This piece sets a robot's forearm off from its elbow joint, so that the forearm lies in the middle plane of the arm.

- Distance between the two faces: 19 mm.
- Joint side (datum): a 62 mm output flange with a 24 mm spigot, 3 mm high, and eight M4 threads behind it on a 46 mm circle, the first at 22.5°.
- Forearm side: the flat 60 mm wide face of a tube with a 3 mm wall, a 24 mm hole and the same eight holes. The screws, of class 12.9, are put in from inside the tube.
- A 5 mm and a 3 mm cable cross on the axis and turn with the joint. They leave a 12 mm bore.
- Torque: 40 N m rated, 82 N m peak, in both directions.
- Outdoors, with rain and dust.
- Twenty a year.

Both neighbours centre on 24 mm, so the spacer is a turned ring of 6061 with a 24 mm socket at one end and a matching spigot at the other. The socket is 4 mm deep, so the joint's 3 mm spigot can't bottom. The spacer's own spigot is 2.5 mm high and stays within the tube's 3 mm wall, clear of the cables.

The outside is 60 mm, the full width of the tube's face, for the widest seat against tilting. Eight 4.5 mm holes let long M4 screws clamp tube, spacer and joint in one stack. With about 5 kN in each screw and a friction of 0.15, the joint holds 0.15 × 8 × 5,000 × 0.023 = 138 N m, against the 82 N m peak. No keys are needed.

The 16 mm bore is wider than the joint's 12 mm, so the cables don't meet an edge there. Bare 6061 withstands the weather.

CAD program (CadQuery, mm):

```python
"""Elbow spacer."""

import cadquery as cq

SEAT_T = 8
WAVE_OUT_PCD = 46
ROTOR_HOLE = 16
SPIGOT = (24, 3)
CHEEK_X = 31
FOREARM_TUBE = (40, 60, 3)
ELBOW_SPACER = CHEEK_X + SEAT_T - FOREARM_TUBE[0] / 2
CLEARANCE = {3: 3.4, 4: 4.5, 5: 5.5, 6: 6.6, 8: 9}

spacer = (
    cq.Workplane("XY")
    .circle(FOREARM_TUBE[1] / 2)
    .extrude(ELBOW_SPACER)
    .faces(">Z")
    .edges()
    .chamfer(0.5)
    .faces(">Z")
    .workplane()
    .circle((SPIGOT[0] - 0.05) / 2)
    .extrude(2.5)
    .faces("<Z")
    .workplane()
    .hole(ROTOR_HOLE)
    .faces("<Z")
    .workplane()
    .hole(SPIGOT[0], SPIGOT[1] + 1)
    .faces("<Z or >Z")
    .edges()
    .chamfer(0.5)
    .faces("<Z")
    .workplane()
    .polarArray(WAVE_OUT_PCD / 2, 22.5, 360, 8)
    .hole(CLEARANCE[4])
)

result = spacer
```
